This plate is the floor of a diffusion pump's boiler: 250 ml of oil at up to 300 °C above, heaters below.

Heights are from the oil-side floor, angles from the front.
- The barrel, 155 mm bore and 159 mm outside, ends 5 mm below the floor.
- The jet stack's foot, 130 mm inside and 133 mm outside, stands on the floor, centred within 0.5 mm.
- A 4 mm pin at the rear, radius 66.8 mm, stands 6 mm up and aims the stack.
- Three guides stand inside it.
- Two ring heaters, 84 to 132 mm and 30 to 70 mm across, give 1,350 W. Three M6 studs at radius 38.5 mm, at 0°, 120° and 240°, press them on with about 1,000 N each.
- A cut-out's M4 stud, 6 mm long, is central; an M4 earth screw at radius 71.5 mm, 35° to the left.
- Vacuum above, atmosphere below.
- 300 a year.

Heat must cross this plate while gas must not, so every threaded hole is blind. I turn it from stainless 304, which welds to the barrel and stands hot oil. The heater face is finished last, flat, for good contact.

The plate is 10 mm thick, with a plinth 3 mm high and 129 mm across. The plinth centres the stack's foot with 0.5 mm a side, carries the guides and gives depth for threads: the M6 holes are drilled 9 mm deep and leave 4 mm of metal.

The atmosphere stresses 10 mm by only 1.24 × 0.1 × 77.5²/10² = 7.4 MPa. More thickness would just make the heaters hotter: 1,350 W over 113 cm² already needs about 0.12 × 13/0.019 = 82 K across 13 mm.

A 154.4 mm spigot locates the barrel, whose end stands on a 5 mm step. The aiming pin sits in a hole 5 mm deep, also blind.

CAD program (CadQuery, mm):

```python
"""Boiler plate. The plinth centres the jet stack; the pin beside it aims the stack."""

import math

import cadquery as cq

WALL = 2
BORE_R = 77.5
BARREL_R = BORE_R + WALL
BARREL_Z = 55
FIT_UP = 0.3
FLOOR_Z, PLATE_T, PLINTH_R, PLINTH_H = 60, 10, 64.5, 3
STUD_D = 6
STUD_R = 38.5
THIRDS = (0, 120, 240)
KEY_D = 4
KEY_DEPTH = 5
KEY_R = 66.8
BOND_R, BOND_ANGLE = 71.5, -35  # earth screw in the boiler plate


def place(radius, angle):
    a = math.radians(angle)
    return (radius * math.sin(a), -radius * math.cos(a))


STUDS = [place(STUD_R, a) for a in THIRDS]
BOND = place(BOND_R, BOND_ANGLE)
PLATE_TAPS = [(STUD_D, 1, 7.5, STUDS), (4, 0.7, 7.5, [(0, 0)]), (4, 0.7, 5.5, [BOND])]  # thread, pitch, depth, places; all blind

ledge = BARREL_Z - FLOOR_Z
part = (
    cq.Workplane("XZ")
    .polyline([(0, -PLATE_T), (BARREL_R, -PLATE_T), (BARREL_R, ledge), (BORE_R - FIT_UP, ledge), (BORE_R - FIT_UP, 0),
               (PLINTH_R, 0), (PLINTH_R, PLINTH_H), (0, PLINTH_H)])
    .close()
    .revolve(360, (0, 0, 0), (0, 1, 0))
)

underside = cq.Workplane("XY", origin=(0, 0, -PLATE_T))
for d, pitch, depth, places in PLATE_TAPS:
    part = part.cut(underside.pushPoints(places).circle(d / 2).extrude(depth))
    part = part.cut(underside.pushPoints(places).circle((d - pitch) / 2).extrude(depth + 1.5 * pitch))

part = part.cut(cq.Workplane("XY").center(0, KEY_R).circle(KEY_D / 2).extrude(-KEY_DEPTH))

result = part
```
